This piece is the chassis of a linear actuator, between gear cover and housing in a case 15 mm wide and 28.8 mm high. Measured from the case's rear (x), mid-plane (y) and underside (z), it carries: a lead screw at z 9.5, pushing or pulling 200 N through two 3 × 6 × 2.8 mm thrust bearings, whose outer faces lie at x 10.1 and 17.1; a motor seated at x 16.8, z 19.8, with an M5 × 0.5 nose; two 1 mm gear pins at y 2.55, z 15.91 and y −2.25, z 15.86; a potentiometer ahead of x 15.9, on one M1.6 screw at z 2.95; and a board at z 26.2. The housing's guide grooves, 11.64 mm across, must centre on the screw. The screw's nut, with a 7.6 mm flange, must stop at x 17.3, clear of the potentiometer's three 0.4 mm leads, which climb beside it. A top cover closes on the plate, its ears from x 12.9 and its skirts from x 14.9. Six 1.6 mm case screws pass at y ±5.8, z 1.8, 12.6 and 27. Yearly need: 5,000.

The motor, both thrust bearings and the fixed ends of the gear pins are seated here, in one moulding, so no seam lies between these seats. Glass-filled nylon gives the stiffness, and the shaft seats are finished in one jig after moulding.

The bearings leave 17.1 − 10.1 − 5.6 = 1.4 mm for the web between them. At 200 N it sees 200 / (π × 6.1 × 1.4) = 7.5 MPa in shear. A 4.2 mm hole in it takes the screw's radial bush.

The motor screws into a raised pad by its nose. The gear pins press into 0.99 mm holes. Two arms run forward under the board, each with a key for a notch in its edge, so plugging force goes into the plate.

Two keys, 11.58 mm across, enter the housing's grooves with 0.03 mm a side and centre them on the screw. A ledge over the potentiometer squares it, so one screw is enough.

The part in build123d (millimetres):

```python
"""Middle plate. Carries the motor, both thrust bearings, the gear pins, the potentiometer and, on two arms, the board."""

import math
from build123d import *

LENGTH, HEIGHT, WIDTH = 57.4, 29.9, 15
HALF = WIDTH / 2
REAR_TOP = 28.8
SEAM_Z = 14.2
ROD_Z = 9.5
DRAFT, SHUT_OFF = 0.55, 3  # degrees: on walls, and on the steps of a seam
SEAM = 0.1  # gap on each side where two mouldings meet
FIT = 0.05  # gap beside a machined or bought piece
EDGE = 0.4  # bevel round the case
LEAD_IN = 0.3  # chamfer where one piece finds another
SHADOW = 0.15  # rebate along the seams that seat
WALL = 1.1
SCREW_Y = 5.8  # of the case screws, to each side of the mid-plane
LOW_SCREW_Z, MID_SCREW_Z, TOP_SCREW_Z = 1.8, 12.6, 27
CLEAR_D, PILOT_D = 1.8, 1.3
LOW_FLANGE, TOP_FLANGE = (5.2, 7.5), (6.0, 8.3)  # x of the screw's seat and of the seam
SKIRT_X, SKIRT_Z = 10.6, (4.3, 22.8)
KEY_X, KEY_Z = 12.6, (19.2, 20.9)
NOTCH_W = 3.8
ROOM_Y = 6.4
BLOCK_Y = 4.1  # inner face of the corner screws' bosses
FLOOR_X, PLATE_X, PLATE_TOP_X = 12.9, 15.9, 14.8
TAB_X, TAB_Z, TAB_T = 19.2, (4.6, 10.2), 0.8
LINE_X, LINE_DEPTH = 11.6, 0.25  # the ear's seam runs on to here as a fine line
SUNK_X, SUNK_Y, SUNK_Z = 13.8, 3.9, (14.4, 23.4)  # floor under the first mesh
MOTOR_X, MOTOR_PAD = 16.8, [(3.6, 14.7), (3.6, 17), (6.1, 21.5)]
BRACKET_END, BRACKET_Y, BRACKET_Z, BRACKET_RELIEF = 26.8, (4.4, 6.1), 22.9, (1.1, 1.5)  # the two arms under the board
SPIGOT_Y, SPIGOT_END = 5.0, 16.9  # the two keys in the housing's grooves
STOP_X, STOP_D = 17.3, 8.2  # the ring on which the nut stops
RIM_D, RIM_H, RIM_TOP = 7.8, 0.7, 11.6  # round the pull bearing, open toward the wheels
LEDGE_Y, LEDGE_T = (-3.6, 1.6), 1.5  # over the potentiometer's rear end
WIRE_WAY, WIRE_GROOVE = [(3.4, 5.0), (4.5, 7.2), (4.5, 10.7), (3.9, 11.8), (3.9, 13.6), (4.7, 15.3), (4.7, 16.5)], (1.0, 1.1)
GUIDE_GAP = 0.17
EAR_X, EAR_Z = 12.9, 24.9
EAR_UNDER = 25.6
SHROUD_X = (17.2, 29.2)
PLAY = 0.03
WING_Y = 5.65
WING_Z = (3.7, 10.9)
BUSH_LEAD = 0.15
BEARING_D = 6
WEB_T = 1.4
SCREW_BUSH_D = 4.2
PUSH_X = FLOOR_X + WEB_T
MODULE = 0.3
PINION, FIRST_WHEEL, WHEEL, LAST_PINION, OUTPUT = 10, 21, 22, 14, 31
SHIFT = {PINION: 0.15, FIRST_WHEEL: -0.15, WHEEL: -0.15, LAST_PINION: 0.3, OUTPUT: -0.3}
PIN_D, PIN_L, PIN_X, PIN_Y = 1, 13, 3.1, 2.55
PIN_PRESS = 0.01
MOTOR_Z = 19.8
MOTOR_PILOT = (6, 0.45)
MOTOR_NOSE = (5, 2.35)
POT_Z = (1.55, 4.35)
POT_SCREW_AT = (0, sum(POT_Z) / 2)
BOARD_Y = 6.05
BOARD_Z = 26.2
BOARD_T = 0.8
BOARD_TOP = BOARD_Z + BOARD_T
SOCKET_X = sum(SHROUD_X) / 2
BOARD_NOTCH = (2, 3.2, 0.95)  # root, mouth, depth
SIDES = (-1, 1)


def centre_distance(a, b):
    return MODULE * (a + b) / 2


def meeting(p, a, q, b):
    """The point on the -y side that lies a from p and b from q."""
    turn = math.acos((a * a + math.dist(p, q) ** 2 - b * b) / (2 * a * math.dist(p, q)))
    way = math.atan2(q[1] - p[1], q[0] - p[0]) + turn
    return p[0] + a * math.cos(way), p[1] + a * math.sin(way)


ROD_AXIS, MOTOR_AXIS = (0, ROD_Z), (0, MOTOR_Z)
FAR_PIN = (PIN_Y, MOTOR_Z - math.sqrt(centre_distance(PINION, FIRST_WHEEL) ** 2 - PIN_Y**2))
NEAR_PIN = meeting(ROD_AXIS, centre_distance(LAST_PINION, OUTPUT), FAR_PIN, centre_distance(PINION, WHEEL))
LOW_SCREWS, MID_SCREWS, TOP_SCREWS = ([(s * SCREW_Y, z) for s in SIDES] for z in (LOW_SCREW_Z, MID_SCREW_Z, TOP_SCREW_Z))


def across(x, at=(0, 0)):
    """A plane across the rod: its sketch reads (y, z), its normal is +x."""
    return Plane((x, *at), x_dir=(0, 1, 0), z_dir=(1, 0, 0))


def outline(points, radii=None):
    """A polygon; radii rounds the corners that it names by their place in the list."""
    with BuildSketch(mode=Mode.PRIVATE) as sketch:
        Polygon(*points, align=None)
        for k, radius in (radii or {}).items():
            fillet(sketch.vertices().sort_by_distance(points[k])[0], radius)
    return sketch.sketch.face()


def rectangle(u, v, radius=0):
    return outline([(u[0], v[0]), (u[1], v[0]), (u[1], v[1]), (u[0], v[1])], dict.fromkeys(range(4), radius) if radius else None)


def symmetric(half):
    """The whole outline from its right half."""
    return [*half, *((-u, v) for u, v in reversed(half))]


def pair(span):
    """A span and its mirror image."""
    return [span, (-span[1], -span[0])]


def prism(face, plane, depth, mode=Mode.ADD):
    """Extrudes a face from a plane, along its normal or, with a negative depth, against it."""
    return extrude(plane * face, amount=abs(depth), dir=plane.z_dir * math.copysign(1, depth), mode=mode)


def drafted(face, plane, depth, mode=Mode.ADD, draft=DRAFT):
    """The same, narrowing by the draft angle as it goes."""
    small = Face(face.outer_wire().offset_2d(-abs(depth) * math.tan(math.radians(draft)), kind=Kind.INTERSECTION))
    return loft([plane * face, plane.offset(depth) * small], ruled=True, mode=mode)


def block(x, y, z, mode=Mode.ADD):
    with Locations((sum(x) / 2, sum(y) / 2, sum(z) / 2)):
        return Box(abs(x[1] - x[0]), abs(y[1] - y[0]), abs(z[1] - z[0]), mode=mode)


def peg(plane, d, depth, mode=Mode.ADD, draft=0, lead=0):
    """A round boss, or with Mode.SUBTRACT a hole, from a plane's origin; lead is a chamfer at its mouth."""
    r, way = d / 2, math.copysign(1, depth)
    mouth = [(r + lead, 0), (r, way * lead)] if lead else [(r, 0)]
    section = outline([(0, 0), *mouth, (r - abs(depth) * math.tan(math.radians(draft)), depth), (0, depth)])
    return revolve(plane * (Plane.XZ * section), Axis(plane.origin, plane.z_dir), mode=mode)


def tip_radius(teeth):
    return MODULE * (teeth / 2 + 1 + SHIFT[teeth])


def case_section():
    """The case across the rod at the gearbox end."""
    return outline(symmetric([(HALF - EDGE, 0), (HALF, EDGE), (HALF, REAR_TOP - EDGE), (HALF - EDGE, REAR_TOP)]))


def sunk_floor():
    """Room for the first wheel, the motor's pinion and the second gear's hub; it opens into the screw hole beside it."""
    screw = MID_SCREWS[1]
    with BuildSketch(mode=Mode.PRIVATE) as sketch:
        add(rectangle((-SUNK_Y, SUNK_Y), SUNK_Z, 1))
        with Locations(FAR_PIN):
            Circle(tip_radius(FIRST_WHEEL) + 0.25)
        with Locations(Location(screw, math.degrees(math.atan2(FAR_PIN[1] - screw[1], FAR_PIN[0] - screw[0])))):
            Rectangle(2, PILOT_D, align=(Align.MIN, Align.CENTER))
    return sketch.sketch.face()


def bracket_section(side):
    """One arm under the board, its inner corner cut back from the motor."""
    (inner, outer), (wide, high) = BRACKET_Y, BRACKET_RELIEF
    points = [(inner + wide, BRACKET_Z), (outer, BRACKET_Z), (outer, BOARD_TOP), (inner, BOARD_TOP), (inner, BRACKET_Z + high)]
    return outline([(side * y, z) for y, z in points][::side])


def board_notch(gap=0):
    """The notch in the board's +y edge or, with a gap, the key in it; the other edge mirrors it."""
    root, mouth, depth = BOARD_NOTCH
    half = [(root / 2 - gap, BOARD_Y - depth + gap), (mouth / 2 - 2 * gap, BOARD_Y - gap / 2)]
    return [(SOCKET_X + x, y) for x, y in symmetric(half)]


def pillar_section(side):
    """Carries a middle screw's clamp through the gear room; it is open toward the wheels"""
    wall, reach = ROOM_Y + SEAM - SCREW_Y, NOTCH_W / 2
    points = [(wall, -reach), (-0.8, -reach), (-1.3, -0.8), (-1.3, -0.3), (0, 0), (0.1, 1.4), (wall, 1.7)]
    return outline([(side * (SCREW_Y + y), MID_SCREW_Z + z) for y, z in points][::side])


cut = Mode.SUBTRACT
deck, pocket = EAR_UNDER - SEAM, BEARING_D + SEAM
with BuildPart() as plate:
    drafted(case_section(), across(FLOOR_X), LOW_FLANGE[1] - FLOOR_X)
    drafted(case_section(), across(FLOOR_X), PLATE_X - FLOOR_X)
    block((0, TOP_FLANGE[1]), (-WIDTH, WIDTH), (SEAM_Z, HEIGHT), cut)
    # Gear room, and the rebates for the gear cover's skirts and keys
    shoulder = EAR_Z - 3 * SEAM
    room = symmetric([(BLOCK_Y, WALL), (BLOCK_Y, 3.6), (ROOM_Y, 3.6), (ROOM_Y, shoulder), (BLOCK_Y, shoulder), (BLOCK_Y, REAR_TOP - WALL)])
    drafted(outline(room), across(LOW_FLANGE[1]), FLOOR_X - LOW_FLANGE[1], cut)
    drafted(rectangle((-WIDTH, WIDTH), SKIRT_Z), across(LOW_FLANGE[1]), SKIRT_X - LOW_FLANGE[1], cut, SHUT_OFF)
    drafted(rectangle((-WIDTH, WIDTH), (KEY_Z[0] - SEAM, KEY_Z[1] + SEAM)), across(SKIRT_X), KEY_X + SEAM - SKIRT_X, cut, SHUT_OFF)
    for s in SIDES:
        drafted(pillar_section(s), across(FLOOR_X), SKIRT_X - FLOOR_X)
    prism(sunk_floor(), across(FLOOR_X), SUNK_X - FLOOR_X, cut)
    # Rebates for the top cover's skirts and ears
    for y in pair((BRACKET_Y[1], WIDTH)):
        block((PLATE_TOP_X, LENGTH), y, (SEAM_Z, HEIGHT), cut)
        block((EAR_X, LENGTH), y, (EAR_Z - SEAM, HEIGHT), cut)
    for y in pair((BLOCK_Y - FIT, WIDTH)):
        block((EAR_X, LENGTH), y, (deck, HEIGHT), cut)
    # The motor's pad, and the board's arms, each with a key for a notch in the board
    prism(outline(symmetric([*MOTOR_PAD, (BRACKET_Y[1], deck)])), across(PLATE_X), MOTOR_X - PLATE_X)
    for s in SIDES:
        drafted(bracket_section(s), across(MOTOR_X), BRACKET_END - MOTOR_X)
    block((MOTOR_X, LENGTH), (-WIDTH, WIDTH), (BOARD_Z, HEIGHT), cut)
    for s in SIDES:
        drafted(outline([(x, s * y) for x, y in board_notch(SEAM)][::s]), Plane.XY.offset(BOARD_Z), BOARD_T - SEAM, draft=10)
    # Tabs that clasp the housing, and the keys that centre its grooves on the screw
    for y in pair((HALF - TAB_T, HALF - 0.03)):
        drafted(rectangle(y, TAB_Z), across(PLATE_X), TAB_X - PLATE_X)
    gap = GUIDE_GAP - PLAY
    spigot = rectangle((-WING_Y - gap, WING_Y + gap), (WING_Z[0] - gap, WING_Z[1] + gap))
    prism(spigot, across(PLATE_X), SPIGOT_END - LEAD_IN - PLATE_X)
    drafted(spigot, across(SPIGOT_END - LEAD_IN), LEAD_IN, draft=45)
    block((PLATE_X, LENGTH), (-SPIGOT_Y, SPIGOT_Y), (0, SEAM_Z), cut)
    # Rear stop, the ledge that squares the potentiometer, and the groove for its leads
    peg(across(PLATE_X, ROD_AXIS), STOP_D, STOP_X - PLATE_X)
    block((PLATE_X, SPIGOT_END), LEDGE_Y, (POT_Z[1], POT_Z[1] + LEDGE_T))
    width, depth = WIRE_GROOVE
    prism(outline([(y + s * width / 2, z) for s in SIDES for y, z in WIRE_WAY[::s]]), across(STOP_X), PLATE_X - depth - STOP_X, cut)
    # Shadow lines along the seams
    for y in pair((HALF - 2 * SHADOW, WIDTH)):
        for x, z in ((SKIRT_X, (SKIRT_Z[0], SKIRT_Z[1])), (LOW_FLANGE[1], (-1, SKIRT_Z[0] + 1)), (TOP_FLANGE[1], (SKIRT_Z[1] - 1, HEIGHT))):
            block((x - 1, x + SHADOW), y, z, cut)
    for y in pair((HALF - LINE_DEPTH, WIDTH)):
        block((LINE_X, EAR_X), y, (EAR_Z - SEAM, EAR_Z + SHADOW), cut)
    # Seats of the thrust bearings and of the bush between them
    peg(across(FLOOR_X, ROD_AXIS), RIM_D, -RIM_H)
    block((FLOOR_X - RIM_H, FLOOR_X), (-RIM_D / 2, RIM_D / 2), (RIM_TOP, ROD_Z + RIM_D / 2), cut)
    peg(across(FLOOR_X - RIM_H, ROD_AXIS), pocket, RIM_H, cut, lead=BUSH_LEAD)
    peg(across(STOP_X, ROD_AXIS), pocket, PUSH_X - STOP_X, cut, lead=SEAM)
    peg(across(FLOOR_X, ROD_AXIS), SCREW_BUSH_D, WEB_T, cut)
    # Seats of motor and gear pins, and the screws' holes
    peg(across(SUNK_X, MOTOR_AXIS), MOTOR_NOSE[0], MOTOR_X - SUNK_X, cut)
    peg(across(MOTOR_X, MOTOR_AXIS), MOTOR_PILOT[0] + SEAM, -MOTOR_PILOT[1] - SEAM, cut)
    for at in (FAR_PIN, NEAR_PIN):
        peg(across(SUNK_X, at), PIN_D - PIN_PRESS, PIN_X + PIN_L - SUNK_X, cut, lead=0.15)
        peg(across(SUNK_X, at), PIN_D - 0.2, MOTOR_X - SUNK_X, cut)
    for screws, mouth in ((LOW_SCREWS, LOW_FLANGE[1]), (MID_SCREWS, SKIRT_X), (TOP_SCREWS, TOP_FLANGE[1]), ([POT_SCREW_AT], FLOOR_X)):
        for at in screws:
            depth = (EAR_X if screws is TOP_SCREWS else PLATE_X) - mouth
            peg(across(mouth, at), CLEAR_D + FIT, depth, cut, DRAFT)

result = plate.part
```
